We need the insulating carrier for a 200 A panel's live parts. x runs from the middle, y up from the box's underside; 60,000 a year.

Everything rests in one plane, 22 mm off the earthed back. The back has M5 threads at x ±91, y 126.5 and 506.5, and an M6 at −118, 498, tapped in collars 6.5 and 7.5 mm across that stand 1.4 mm out from it.

Screws (4.2 mm, reaching up to 12 mm below the plane) hold:
- live bars, x ±36 to ±62: at ±49, y 140, 316, 492
- rails: ±91, y 236.5, 396.5
- neutral bars: ±118, y 112, 520
- main breaker, 132 wide, y 550 to 714: at 0, 701. Below it project 8 mm heads (±36 and ±54, y 558 and 676.5; ±10, y 655) and 21 mm cups (±45, 696).

Sixteen 32 mm wide stabs stand at x 0, y 126 upward, pitch 25.4, from alternate bars; feet extend 19.5 below each. Breakers sit 19 above the plane, inner ends 2 from the middle, pushed in by hand.

Live copper at 200 A calls for a stiff plastic that doesn't feed a flame: glass-filled PBT, V0, injection moulded. It is a 3 mm deck with a skirt down to the back, parted at the deck so that nothing is undercut.

Stabs of opposite legs nearly touch at their feet: 25.4 − 19.5 − 1.5 = 4.4 mm. A fence 2.2 mm thick and 19 mm high therefore winds between them. With two long ribs at x ±70 it also seats the breakers. Small stops on it keep them from sliding inward. A rib under the middle of the deck takes the push of plugging in straight to the back.

Fifteen screw bosses have blind holes 13 mm deep with 3 mm of plastic below, because the screws of the live and neutral bars end only 12 and 10 mm from earthed steel. Five open sleeves, bored 8.6 mm, clear the back's collars and pass the M5 and M6 screws with room for shrinkage.

Arms reach out only under the neutral bars, which saves plastic. Clearance holes take the main breaker's screw heads and cups.

The model, in CadQuery:

```python
"""Base."""

import cadquery as cq
from math import radians, tan

DRAFT, CU = 1, 3  # on mouldings; thickness of copper bars
DECK, DECK_T, RIB_H, RIB_T, ROOT_R = 22, 3, 19, 2.2, 0.8
PITCH, ROW_1 = 25.4, 126  # one-inch plug-in breakers
ROWS = [ROW_1 + i * PITCH for i in range(16)]
STAB_W = 32
FINGER_W = 21
BUS_IN = 36
BUS_OUT = 62
BUS_SCREW_YS = (140, 316, 492)
BUS_X = (BUS_IN + BUS_OUT) / 2
HEEL_X = 70
RAIL_SCREW_X = 91
RAIL_Y, RAIL_L, RAIL_MOUNT, RAIL_FIX = (ROWS[0] + ROWS[-1]) / 2, 406, 190, 80
BAR_X = 118
BAR_SCREW_YS = (112, 520)
BOND_Y = 498
ARM_X, DECK_X, SEAT_X, SEAT_TOP = 130, 103, 71, 716  # the base: arms under the neutral bars, deck, seat of the main
BASE_ARMS = ((100, 130), (405, 435), (485, 535))
PILOT, PILOT_DEPTH, BOSS_D = 3.3, 13, 8.5  # for 4.2 thread-forming screws
CENTRE_STOP = (3.2, 1.5, 4)
MAIN_Y = 550
WALL = 4
POLE_W = 34
BAY_W = 48
POLE_X = (BAY_W + POLE_W) / 2 + WALL
POLES = (-POLE_X, POLE_X)
MAIN_SCREW_Y = 151
LUG_Y = 146
EAR_PITCH = 18
LOAD_EAR_Y = 8
LINE_EAR_Y = 126.5
CUP_D = 21  # under the lugs; they stand in the base
FRAME_SCREWS = [(x, 105) for x in (-10, 10)]
STRAP_SCREWS = [(x + s * EAR_PITCH / 2, y) for y in (LINE_EAR_Y, LOAD_EAR_Y) for x in POLES for s in (-1, 1)]
MOUNTS = [(i * RAIL_SCREW_X, RAIL_Y + j * RAIL_MOUNT) for i in (-1, 1) for j in (-1, 1)]
RAIL_SCREWS = [(i * RAIL_SCREW_X, RAIL_Y + j * RAIL_FIX) for i in (-1, 1) for j in (-1, 1)]
BUS_SCREWS = [(s * BUS_X, y) for s in (-1, 1) for y in BUS_SCREW_YS]
BAR_SCREWS = [(s * BAR_X, y) for s in (-1, 1) for y in BAR_SCREW_YS]
PAN_HEADS = {4: (8, 3.1), 4.2: (8, 3.5), 5: (9.5, 3.7), 6: (12, 4.6)}


def drafted(w, l, h, r=1.5):
    """A moulded block on z = 0 that narrows toward z = h."""
    profile = cq.Sketch().rect(w, l).vertices().fillet(r).reset()
    return cq.Workplane("XY" if h > 0 else "back").placeSketch(profile).extrude(abs(h), taper=DRAFT)


def peg(d, h):
    """A moulded peg or cored hole on z = 0 that narrows toward z = h."""
    tip = d / 2 - abs(h) * tan(radians(0.6 * DRAFT))
    axis = cq.Vector(0, 0, 1 if h > 0 else -1)
    return cq.Workplane(obj=cq.Solid.makeCone(d / 2, tip, abs(h), cq.Vector(0, 0, 0), axis))


def placed(part, points, origin=(0, 0, 0)):
    """Copies of a part at points about an origin."""
    shape = part.val()
    return cq.Workplane("XY", origin=origin).pushPoints(points).eachpoint(lambda loc: shape.moved(loc))


arms = [corner for a, b in BASE_ARMS for corner in ((DECK_X, a), (ARM_X, a), (ARM_X, b), (DECK_X, b))]
half = [*arms[1:-1], (SEAT_X, BASE_ARMS[-1][1]), (SEAT_X, SEAT_TOP)]
fence_x, finger_y = (STAB_W / 2 + BUS_IN) / 2, (CU - FINGER_W) / 2
screws = BUS_SCREWS + RAIL_SCREWS + BAR_SCREWS + [(0, MAIN_Y + MAIN_SCREW_Y)]
outline = (
    cq.Sketch()
    .polygon([*half, *[(-x, y) for x, y in reversed(half)], half[0]])
    .vertices()
    .fillet(5)
    .reset()
)
inside = outline.copy().wires().offset(-RIB_T, mode="i").reset()
base = cq.Workplane("back").placeSketch(outline).extrude(DECK, taper=DRAFT)
base = base.cut(
    cq.Workplane("XY", origin=(0, 0, -DECK)).placeSketch(inside).extrude(DECK - DECK_T, taper=DRAFT)
)

# a fence winds between the stabs; it and two ribs carry the breakers
rungs = [(0, ROWS[0] + finger_y + (i - 0.5) * PITCH) for i in range(len(ROWS) + 1)]
fence = (
    cq.Sketch()
    .push(rungs)
    .rect(2 * fence_x + RIB_T, RIB_T)
    .reset()
    .push([(fence_x if i % 2 else -fence_x, y + finger_y) for i, y in enumerate(ROWS)])
    .rect(RIB_T, PITCH)
    .reset()
    .clean()
    .vertices()
    .fillet(1)
    .reset()
)
base = base.union(cq.Workplane("XY").placeSketch(fence).extrude(RIB_H, taper=DRAFT))
base = base.union(placed(drafted(RIB_T, RAIL_L + 10, RIB_H, 1), [(-HEEL_X, RAIL_Y), (HEEL_X, RAIL_Y)]))

# takes the push of plugging in
base = base.union(drafted(RIB_T, RAIL_L, DECK_T - DECK, 0.8).translate((0, RAIL_Y, -DECK_T)))

base = base.union(placed(peg(BOSS_D, -PILOT_DEPTH), screws, (0, 0, -DECK_T)))
base = base.cut(placed(peg(PILOT, -PILOT_DEPTH), screws))
mounts = [*MOUNTS, (-BAR_X, BOND_Y)]
base = base.union(placed(peg(13.5, -DECK), mounts))
base = base.cut(placed(peg(8.6, -DECK), mounts))

largest = sorted(base.faces("|Z").vals(), key=lambda f: f.Area())[-2:]
under, over = sorted(largest, key=lambda f: f.Center().z)
roots = [*under.Edges(), *[e for wire in over.innerWires() for e in wire.Edges() if not e.IsClosed()]]
base = base.newObject(roots).fillet(ROOT_R)

base = base.union(placed(drafted(*CENTRE_STOP, 0.4), rungs[1:], (0, 0, RIB_H)))
base = base.cut(placed(peg(PAN_HEADS[4][0] + 1.5, -DECK_T), STRAP_SCREWS + FRAME_SCREWS, (0, MAIN_Y, 0)))
base = base.cut(placed(peg(CUP_D + 0.6, -DECK_T), [(x, LUG_Y) for x in POLES], (0, MAIN_Y, 0)))

result = base
```
